Please design the rear cover of a robot's wrist joint. It protects a drive board and its wires from splashes, wiping and knocks, and comes off for service. Hands and sleeves brush past it, so nothing may catch.

Heights are in mm along the joint's axis, from the axis of the side port; the cover lies on the negative side.
- Seal: a rubber ring, 80 to 88 mm in diameter, which is glued to the cover's edge. When closed, its face toward the cover is a slanted plane, at −15 opposite the port and −48 at the port.
- Three pillars with M3 threads end at −54.1, on a 70 mm circle, the first on the port's side and the others at 120°. They are 5.5 mm across flats.
- The board is 78 mm in diameter. Wires loop behind it down to −55.
- The housing is 88 mm outside, and the cover should continue it.

Each arm has three such joints; we build 100 arms a year.

At 300 a year a mould for this shape would be slow to pay back, so the cap is laser sintered in PA12 and painted. The wall is 2.5 mm, which stands knocks and leaves 83 mm inside for the 78 mm board.

The cap ends at −60, and its floor lies at −56, 1 mm beyond the wires. The open edge follows the seal's slanted plane, so the cap is 45 mm tall on one side and 12 at the port.

The screws pull it onto the pillars, which act as stops and fix how far the seal is squeezed. At each pillar 3 mm of material lies under the screw's head. The screws are M3 x 8 with button heads to ISO 7380, 1.65 mm high; the 3 mm head of a cap screw would stand proud. The heads sit in notches up to 2.9 mm deep that are open to the rim, so they stay below the surface and water can run out.

The rear edge is bevelled by 4 mm and rounded, so that sleeves slide off. A shallow disc is sunk in the middle.

CAD program (CadQuery, mm):

```python
"""Wrist cap."""

import cadquery as cq

CLEAR = {3: 3.4}

LAND = 1.5  # bright ring between the joint face and the band
BAND = 9  # width of the band
CAP_WALL = 2.5
BOARD_THICKNESS = 1.6
DRIVE_PLATE = 4  # it carries the cable tube's rear bearing and cools the board
PAD_GAP = 1  # between drive plate and board

# z runs along the axis toward the output, from the side port's axis; x runs out of the port
radius = 44  # outside
out = 57  # joint face of the output flange
top = -60  # end of the cap
seam = (-4, -46)  # the housing's slanted rim: z opposite the port, z at the port
sash = (11, 2)  # width of the cap's gasket at the same two places
crown = (4, 31, 1.5)  # height of the cap's bevel, radius and depth of its sunk disc
pillars = (35, 3, 0, 13, 10)  # radius, count, first angle, lengths under the drive plate and over the board
flange = 4.5  # thickness of the output flange
gear_length = 26
motor = (16, 24)  # stack, length over the windings
bearing_width = 4
casing = (4, 4)  # shaft seal's width, end shield

gear_front = out - (LAND + BAND) - flange
gear_back = gear_front - gear_length
front_bearing = gear_back - casing[0] - 1 - bearing_width
overhang = (motor[1] - motor[0]) / 2
stack_front = front_bearing - 1 - overhang
stack_back = stack_front - motor[0]
casing_end = stack_back - overhang - 2.5
shield = casing_end - casing[1]
plate_front = shield - pillars[3]
plate_back = plate_front - DRIVE_PLATE
board = plate_back - PAD_GAP
board_top = board - BOARD_THICKNESS
pillar_top = board_top - pillars[4]
dish = top + crown[2]


def section(*corners):
    """Half a section in the XZ plane through (radius, z) corners, revolved about the Z axis."""
    return cq.Workplane("XZ").polyline(corners).close().revolve(360, (0, 0, 0), (0, 1, 0))


def around(r, z):
    """The pillars' places at another radius."""
    return cq.Workplane("XY", origin=(0, 0, z)).polarArray(r, pillars[2], 360, pillars[1])


def slant(behind=(0, 0)):
    """The plane of a housing's rim, or one that lies behind it."""
    far, near = seam[0] - behind[0], seam[1] - behind[1]
    return cq.Plane(
        origin=(0, 0, (far + near) / 2),
        xDir=(2 * radius, 0, near - far),
        normal=(far - near, 0, 2 * radius),
    )


bevel, disc, depth = crown
ridge, floor, wall, seat = disc + bevel / 2, dish + CAP_WALL, radius - CAP_WALL, pillar_top - 3

room = section(
    (0, floor), (ridge, floor), (wall, top + bevel + CAP_WALL), (wall, 0), (0, 0)
).cut(around(pillars[0] + 10, pillar_top).slot2D(20 + 9.6, 9.6).extrude(top - pillar_top))

skin = section(
    (0, dish),
    (disc - 1.3 * depth, dish),
    (disc, top),
    (ridge, top),
    (radius, top + bevel),
    (radius, 0),
    (0, 0),
)
skin = skin.edges().filter(
    lambda e: e.geomType() == "CIRCLE" and e.radius() > disc - 0.1 and e.Center().z < -1
).fillet(bevel / 3)

part = (
    skin.cut(room)
    .cut(cq.Workplane(slant(sash)).rect(200, 200).extrude(100))
    .cut(around(pillars[0] + 10, seat).slot2D(20 + 6.6, 6.6).extrude(top - seat))
    .cut(around(pillars[0], pillar_top).circle(CLEAR[3] / 2).extrude(-3))
)

result = part
```
